Each of a drone's four control surfaces is hollow. Between a driven block in its middle and a closing piece at each end lie two hollow bays; this part encloses them.

Needed:
- Section, from the hinge axis: round nose of 13.5 mm radius; straight flanks to a trailing edge of 2 mm radius, 100 mm behind the axis; symmetrical about the chord.
- Each bay is 425 mm long. The pieces at both ends offer 8 mm deep spigots to bond on.
- A 5 mm tube runs along the hinge axis inside and must stay clear.
- Air loads send 1.5 N m of torque through each bay to the middle block.
- The surface is moved by a small servo, so mass behind the hinge must be low.
- Sun, rain, frost, surfaces to 60 °C.
- Eight bays an aircraft, 40 aircraft a year. If the bay is split, count each piece.

Because the section is symmetrical, I split it along the chord. One half-shell then serves above and below, left and right: sixteen an aircraft and 640 a year from a single tool. Each is vacuum-formed ASA with a 0.8 mm wall, trimmed and painted. An open half also leaves its tool freely, which a closed section would not.

Two halves bonded at nose and trailing edge make a closed tube of about 1,720 mm² enclosed area. The torque stresses it with 1,500 / (2 x 1,720 x 0.8) = 0.5 MPa, so stiffness and handling set the wall, not strength. The interior has no ribs or bosses, which keeps the hinge tube clear and lets the ends slide over their spigots. Length is 424.8 mm, since 0.09 mm is sanded off each end to fit; the chord edge is sanded by the same amount.

The model, in CadQuery:

```python
"""Flap shell."""

import math
import cadquery as cq

TRIM = 0.09
OVERRUN = 12  # the room inside a formed shell runs on past its open ends
EDGE_R = 2
FLAP_CHORD = 100
FLAP_SPAN = 900
FLAP_R = 13.5
FLAP_SKIN = 0.8
FLAP_END = 3
HORN_BLOCK = 44


def sin(a):
    return math.sin(math.radians(a))


def cos(a):
    return math.cos(math.radians(a))


def flap_body(length, inset=0):
    """The upper half of the flap's section, centred along the span: a round nose on the hinge line, a straight flank and a round trailing edge."""
    end, nose, edge = EDGE_R - FLAP_CHORD, FLAP_R - inset, EDGE_R - inset
    flank = 90 + math.degrees(math.asin((FLAP_R - EDGE_R) / -end))

    def at(x, r, a):
        return (x + r * cos(a), r * sin(a))

    return (
        cq.Workplane("XZ")
        .moveTo(nose, 0)
        .threePointArc(at(0, nose, flank / 2), at(0, nose, flank))
        .lineTo(*at(end, edge, flank))
        .threePointArc(at(end, edge, (flank + 180) / 2), (end - edge, 0))
        .close()
        .extrude(length / 2, both=True)
    )


SHELL_L = FLAP_SPAN / 2 - FLAP_END - HORN_BLOCK / 2


def flap_room():
    return flap_body(SHELL_L + 2 * OVERRUN, FLAP_SKIN)


result = (
    flap_body(SHELL_L - 2 * TRIM)
    .cut(flap_room())
    .cut(cq.Workplane("XY").box(3 * FLAP_CHORD, SHELL_L, 2 * TRIM))
)
```
